The electronics in a delivery robot's base must come out to the rear in one piece, on a carrier that also covers the battery box. Take x from the middle, y rearward from the wheel axle and z from the box's two top flanges, which run from y 18 to 174 and out to x ±89. On them stand shoulder pins of 7 mm at (±81, 28), with 11 mm heads 3.2 above the flange; the box's rear ears face aft at y 180, with M4 threads at x ±82, z −14. The carrier holds a 450 g motor driver (M3 at ±70, −100 ±42), a 175 g reserve battery (M3 at ±60, −35), a 380 g computer (M3 at ±59, 21 ±33), and a circuit board 10 mm up, centred at y 120, with M3 holes at (±80, ±50), (0, ±50) and (±80, 0) about its centre. The yearly need is 300.

The carrier has to slide aft yet be held down, with only its rear end in reach. I make it from one 3 mm aluminium sheet, laser-cut, with two ears folded down behind the box's ears. Two M4 screws from the rear then fix it.

The front part is 154.6 mm wide and passes between the pins, whose heads overlap it by 1.8 mm. At y 18 it steps out to the flanges' full 178 mm, and two slots, 7.4 wide and open to the front, end round the pins. The sheet has 0.2 mm of play under their heads.

Driver and reserve battery hang out ahead of the flanges. Their moment is about 0.6 N m, which gives 3 MPa in the 3 mm sheet, so bumps are no concern and no front support is needed. Ten pressed studs and eight standoffs take the units from above, as nobody can reach a nut underneath once the carrier is in.

The model, in CadQuery:

```python
"""Battery lid. Its narrow front part runs between the pins, which end in two open slots; two ears hang behind the box's."""

import cadquery as cq


def both(*points):
    """Each point and its mirror image across the robot's middle."""
    return [(side * x, *rest) for x, *rest in points for side in SIDES]


def corners(x, y):
    return both((x, -y), (x, y))


SIDES = (-1, 1)
CLEAR = {2: 2.4, 3: 3.4, 4: 4.5, 5: 5.5, 6: 6.6}  # clearance holes, ISO 273 medium
STANDOFF_D = 4.2
STUD_D = 3
BOTTOM_Z = 32
BOTTOM_T = 3
FLOOR_Z = BOTTOM_Z + BOTTOM_T
BATTERY = (136, 160, 75)
BATTERY_Y = 96
BATTERY_GAP = 4
BATTERY_MAT_T = 1
BOX_T = 2
BOX_ROOM = (141, BATTERY[1] + 2 * BATTERY_GAP)
BOX_X = 89
LID_Z = FLOOR_Z + BOX_T + BATTERY_MAT_T + BATTERY[2] + 2
LID_T, LID_Y, LID_EAR, LID_SCREWS = 3, (-149, 176), (15, 21), both((82, 66))
LID_PINS = both((81, -68))
LID_SLOT = (7.4, 10)
DRIVER_Y = -100
DRIVER_SCREWS = corners(70, 42)
RESERVE_Y = -35
RESERVE_SCREWS = both((60, 0))
NAV_Y = 21
NAV_SCREWS = corners(59, 33)
POWER_Y = 120
POWER_SCREWS = corners(80, 50) + [(0, -50), (0, 50), (-80, 0), (80, 0)]


def about(centres, spots):
    """A pattern repeated at several places."""
    return [(cx + x, cy + y) for cx, cy in centres for x, y in spots]


LID_STUDS = about([(0, DRIVER_Y)], DRIVER_SCREWS) + about([(0, RESERVE_Y)], RESERVE_SCREWS) + about([(0, NAV_Y)], NAV_SCREWS)
BOX_BACK = BATTERY_Y + BOX_ROOM[1] / 2

(front, back), (pin_x, pin_y), (slot, reach), (ear, drop) = LID_Y, LID_PINS[1], LID_SLOT, LID_EAR
narrow, step = pin_x - slot / 2, BATTERY_Y + pin_y - reach

# right half of the plate, with its open slot
plate = (
    cq.Workplane("XY")
    .moveTo(0, front)
    .lineTo(narrow, front)
    .lineTo(narrow, step + reach)
    .threePointArc((pin_x, step + reach + slot / 2), (pin_x + slot / 2, step + reach))
    .lineTo(pin_x + slot / 2, step)
    .lineTo(BOX_X, step)
    .lineTo(BOX_X, back)
    .lineTo(0, back)
    .close()
    .extrude(LID_T)
    .edges(cq.selectors.NearestToPointSelector((narrow, front, LID_T / 2)))
    .fillet(5)
    .edges(cq.selectors.NearestToPointSelector((BOX_X, step, LID_T / 2)))
    .fillet(1)
)

# bent ear; the inside radius is one thickness
hanger = (
    cq.Workplane("YZ")
    .workplane(offset=BOX_X - ear)
    .moveTo(back - 5, 0)
    .lineTo(BOX_BACK - LID_T, 0)
    .tangentArcPoint((BOX_BACK, -LID_T), relative=False)
    .lineTo(BOX_BACK, -drop)
    .lineTo(BOX_BACK + LID_T, -drop)
    .lineTo(BOX_BACK + LID_T, -LID_T)
    .tangentArcPoint((BOX_BACK - LID_T, LID_T), relative=False)
    .lineTo(back - 5, LID_T)
    .close()
    .extrude(ear)
)

lid = plate.union(hanger).mirror("YZ", union=True)

# screw holes through the ears
lid = (
    lid.copyWorkplane(cq.Workplane("XZ"))
    .pushPoints([(x, FLOOR_Z + z - LID_Z) for x, z in LID_SCREWS])
    .circle(CLEAR[4] / 2)
    .cutBlind(-2 * BOX_BACK)
)

# holes through the plate
lid = (
    lid.copyWorkplane(cq.Workplane("XY"))
    .pushPoints(about([(0, POWER_Y)], POWER_SCREWS))
    .circle(STANDOFF_D / 2)
    .cutBlind(2 * LID_T)
    .copyWorkplane(cq.Workplane("XY"))
    .pushPoints(LID_STUDS)
    .circle(STUD_D / 2)
    .cutBlind(2 * LID_T)
)

result = lid
```
